In a robot vacuum, air leaves the side of a sliding dust drawer and enters a fixed duct to the fan. This part closes the gap between them. Datum: centre of the drawer's outlet; y aft, z up.

- Drawer: a flat plastic side wall up to z 5.1, with an outlet 44 mm long and 7.1 mm high. Flush above the wall lie the edge of the lid's foam gasket and, from z 6.1 to 7.9, that of the lid. The drawer slides 130 mm aft along the part each time it is emptied.
- Duct: a flat flange from y −25 to 30 and z −13.3 to 7.6. Its passage covers y ±22.7 and z −3.7 to 6.1. The part is fixed to this flange.
- Gap between wall and flange: 1.67 to 2.33 mm, with the wall's draft and the drawer's play.
- Suction: 4 kPa, with fine dust that has passed the filter.
- The drawer must still slide easily by hand.
- 60,000 a year.

The gap varies by 0.66 mm, so the seal needs a soft squeeze more than accuracy. Foam 3 mm thick is pressed by 0.67 to 1.33 mm, 22 to 44%, which closes the gap at both ends of the play without clamping the drawer.

It is die-cut from sheet as a 55 × 21 mm frame with rounded corners, the full size of the flange, and glued there. Its window is 44 × 7.1 mm, the same as the drawer's outlet, so the foam covers none of the hole and is pressed on the wall below it and at both its ends. A slip film faces the sliding wall, since bare foam would drag and tear.

The weak place is the upper edge. The duct's passage is higher than the window, so only 1.5 mm of flange backs the foam there. That strip meets the edge of the drawer's lid, not the wall, and the 2.6 mm of foam between it and the window hangs over the passage with nothing behind it. The seal there so depends on how flush the lid lies with the wall. The suction, 4 kPa on 312 mm², comes to 1.2 N over the whole opening, but this strip is the one to watch in a leak test.

The model, in CadQuery:

```python
"""Outlet seal, drawn flat: x runs aft and y up, with the centre of the drawer's outlet at (70, 57.35). z = 0 is the face toward the drawer, z = 3 the one glued to the duct."""

import cadquery as cq

OUTLET_Y = 70
OUTLET_HALF = 22
OUTLET_LOW = 53.8
OUTLET_HIGH = 60.9
DUCT_TOP = 65
DUCT_FLANGE_LOW = 44
DUCT_FLANGE_Y = (45, 100)


def prism(x0, y0, x1, y1, z0, z1, r):
    return (
        cq.Workplane("XY", origin=((x0 + x1) / 2, (y0 + y1) / 2, z0))
        .rect(x1 - x0, y1 - y0)
        .extrude(z1 - z0)
        .edges("|Z")
        .fillet(r)
    )


OUTLET_SEAL = 3

opening = (OUTLET_Y - OUTLET_HALF, OUTLET_LOW, OUTLET_Y + OUTLET_HALF, OUTLET_HIGH)
# a slip film faces the foam
seal = prism(DUCT_FLANGE_Y[0], DUCT_FLANGE_LOW, DUCT_FLANGE_Y[1], DUCT_TOP, 0, OUTLET_SEAL, 2).cut(
    prism(*opening, 0, OUTLET_SEAL, 2)
)

result = seal
```
